A glazing robot steers by a round post that carries two rear wheels. A brace behind the post starts at a pin higher up and comes back to it near the axle; this part gives the brace its lower hold.

Requirements, measured from the post's axis and the floor:
- The post is steel, 90 mm in diameter, and ends 160 mm above the floor.
- The brace's lower pin is 25 mm in diameter, lies across the machine, 85 mm behind the axis and 215 mm up.
- The two brace plates stand 90.4 mm apart, inner face to inner face, centred on the post.
- A kerb strike may push 12 kN through the pin, in any direction square to it.
- Outdoor use; 120 a year.

The pin sits only 40 mm behind the post's surface, so a short flat lug on the middle plane is enough. It is laser-cut from 20 mm S355, drilled, welded to the post and painted with it. The hole is masked for that: the pin is turned to 24.94 mm, and a coat of 0.06 mm would close the hole by 0.12 mm.

The outline is a belt from a 26 mm radius round the pin to a root 80 mm high. That leaves 13.5 mm of steel round the hole: 12,000 / (2 × 13.5 × 20) = 22 MPa. An upward push bends the root with 12 kN × 40 mm = 480 N m, over 20 × 80² / 6 mm³ again about 22 MPa. The straight root edge touches the round post along its middle and stands about 1 mm off at the plate's faces, where the fillet welds fill the gap. The root ends 15 mm above the post's end.

The part in build123d (millimetres):

```python
"""Brace lug, in side view: x runs forward from the post's axis, y up from the floor, and z to the right from the plate's left face, 10 mm left of the middle plane."""

import math
from math import cos, sin
from build123d import *

POST_D = 90
BRACE_PINS = [(0, 370), (-130, 300), (-85, 215)]
BRACE_D = 25


def contour(*circles):
    """The face inside a belt laid anticlockwise round circles (x, y, r): r 0 is a corner, and a negative r a hollow."""
    circles = [(*c, 0)[:3] for c in circles]
    runs = []
    for (ax, ay, ar), (bx, by, br) in zip(circles, circles[1:] + circles[:1]):
        turn = math.atan2(by - ay, bx - ax) + math.asin((ar - br) / math.hypot(bx - ax, by - ay))
        way, out = Vector(cos(turn), sin(turn)), Vector(sin(turn), -cos(turn))
        runs.append((Vector(ax, ay) + out * ar, Vector(bx, by) + out * br, way))
    edges = []
    for (_, end, way), (start, stop, _) in zip(runs[-1:] + runs, runs):
        if (end - start).length > 1e-6:
            edges.append(Edge.make_tangent_arc(end, way, start))
        edges.append(Edge.make_line(start, stop))
    return Face(Wire(edges))


def holes(points, d, depth=80, on=Location()):
    """Holes through what lies within depth of a plane."""
    with Locations(*[on * Pos(*p) for p in points]):
        Cylinder(d / 2, 2 * depth, mode=Mode.SUBTRACT)


y, z = BRACE_PINS[2]
with BuildPart() as plate:
    extrude(contour((-POST_D / 2, z + 40), (y, z, 26), (-POST_D / 2, z - 40)), 20)
    holes([(y, z)], BRACE_D)

result = plate.part
```
